Two ring-shaped electromagnets, facing each other 9 mm apart, hold a pump rotor at its height by pulling on a part fixed to the shaft's lower end, which turns at 36,500 rpm. From the lower magnet's face, the shaft offers an 11.99 mm seat below a shoulder at 17.05 mm, an M8 nut 22 mm across tightens from below at 0.5 mm, and a backup bearing's inner ring, 15 mm in bore, lies at 17.2 mm and must catch the rotor when it rises. Each magnet has an inner pole from 26 to 36 mm across and an outer pole from 56 mm; a 64 mm distance ring surrounds the part; the pull is 296 N with 0.5 mm gaps and 296 × (0.5/0.35)² = 604 N at the bearing stop, the lower balance correction belongs here, traces of chlorine can reach it, and 600 are needed yearly.

The part must conduct magnetic flux and survive the speed. 42CrMo4 does both: a free ring at the rim would see 7,850 × (0.031 × 3,822)² = 110 MPa, far below its yield. It is turned, and nickel-plated against corrosion.

- **Disc.** At 62 mm it covers the inner pole and 3 mm of the outer one, and clears the distance ring by 1 mm. It is 8 mm thick, which leaves 0.5 mm to each magnet. The 296 N pull needs 0.90 T at the inner pole; inside the disc this spreads to 0.90 × 487 / (2π × 18 × 8) = 0.48 T, far from saturation.
- **Hub.** It is 19 mm across and reaches into the upper magnet. Its end face sits against the shaft's shoulder and also stops 0.15 mm short of the bearing. 
- **Balancing.** Six M4 threads on a 46 mm circle take trim screws. They lie between the poles, whose areas stay whole.

CAD program (CadQuery, mm):

```python
"""Thrust disc; z = 0 is its underside, 0.5 mm above the lower magnet's face."""

import cadquery as cq

PAD_H = 15
LEG_H = 33
PLATE_T = 11
PLATE_Z = PAD_H + LEG_H
BASE_Z = PLATE_Z + PLATE_T
BOSS_H = 95
FOOT_TRIM_M, FOOT_TRIM_R, FOOT_TRIM_N, FOOT_TRIM_START = 4, 23, 6, 30
THRUST_GAP = 0.5
END_PLAY = 0.15
FOOT_BEARING_WIDTH = 7
PROUD = 0.2
COLUMN_Z = BASE_Z + BOSS_H
COLUMN_DROP = 27
SHOULDER_R = 9.5
DISC_BORE_R = 6
CUP_Z = COLUMN_Z - COLUMN_DROP
UPPER_CUP_H = 22
DISC_R = 31
DISC_T = 8
GAP_RING_H = DISC_T + 2 * THRUST_GAP
GAP_RING_Z = CUP_Z - UPPER_CUP_H - GAP_RING_H
DISC_Z = GAP_RING_Z + THRUST_GAP
HUB_Z = CUP_Z + PROUD - 2 * FOOT_BEARING_WIDTH - END_PLAY

hub = HUB_Z - DISC_Z
chamfer = 0.3
fillet = 1

# Half section of a turned piece
disc = (
    cq.Workplane("XZ")
    .moveTo(DISC_BORE_R + chamfer, 0)
    .lineTo(DISC_R - chamfer, 0)
    .lineTo(DISC_R, chamfer)
    .lineTo(DISC_R, DISC_T - chamfer)
    .lineTo(DISC_R - chamfer, DISC_T)
    .lineTo(SHOULDER_R + fillet, DISC_T)
    .tangentArcPoint((SHOULDER_R, DISC_T + fillet), relative=False)
    .lineTo(SHOULDER_R, hub)
    .lineTo(DISC_BORE_R + chamfer, hub)
    .lineTo(DISC_BORE_R, hub - chamfer)
    .lineTo(DISC_BORE_R, chamfer)
    .close()
    .revolve(360, (0, 0), (0, 1))
)

tap_holes = (
    cq.Workplane("XY")
    .polarArray(FOOT_TRIM_R, FOOT_TRIM_START, 360, FOOT_TRIM_N)
    .circle(FOOT_TRIM_M / 2)
    .extrude(DISC_T)
)

result = disc.cut(tap_holes)
```
